A touch panel sits in a cut-out of 138 x 108 mm in a cabinet door of 2 mm steel, and a part on the inside must back up the weakened edge of the cut-out and spread the pull of the panel's screws, so that the bezel lies evenly against a door that gets hosed down. From the cut-out's centre, the bezel has M4 threads 6 mm deep at 73.5 mm to each side and 58.5 mm up and down, which take the cabinet's usual screws, 10 mm long, from inside; the panel's body fills the cut-out and reaches back past it, and a cable duct begins 91 mm below the centre. One is needed per cabinet, 100 a year.

Four screws alone would pull on four spots of thin sheet and leave the long edges between them free to bow. A closed frame around the cut-out joins those spots.

Its window is the same 138 x 108 mm, so the panel's body passes through. The border is 10 mm wide and carries the screws in holes of 4.5 mm. The outside, 158 x 128 mm, stays 27 mm above the duct.

The thickness of 4 mm has two reasons. Aluminium is a third as stiff as steel, but at twice the skin's thickness the frame is still 8 / 3 = 2.7 times as stiff as the same width of skin. It also suits the screws: 10 mm less 4 for the frame and 2 for the door leaves 4 mm in a thread 6 mm deep. Without the frame they would bottom out.

It is laser-cut and tumbled. On the dry side of the door, aluminium needs no coating.

CAD program (CadQuery, mm):

```python
"""Panel clamp."""

import cadquery as cq

DOOR_T = 2
PANEL_CUT_W = 138
PANEL_CUT_H = 108
PANEL_RIM = 9
PANEL_CLAMP_T = 4

back = cq.Workplane("XZ", origin=(0, DOOR_T, 0))

window = (
    back.rect(PANEL_CUT_W, PANEL_CUT_H)
    .extrude(-PANEL_CLAMP_T)
    .edges("|Y")
    .fillet(2)
)

screws = (
    back.rarray(PANEL_CUT_W + PANEL_RIM, PANEL_CUT_H + PANEL_RIM, 2, 2)
    .circle(4.5 / 2)
    .extrude(-PANEL_CLAMP_T)
)

clamp = (
    back.rect(PANEL_CUT_W + 2 * PANEL_RIM + 2, PANEL_CUT_H + 2 * PANEL_RIM + 2)
    .extrude(-PANEL_CLAMP_T)
    .edges("|Y")
    .fillet(3)
    .cut(window)
    .cut(screws)
)

result = clamp
```
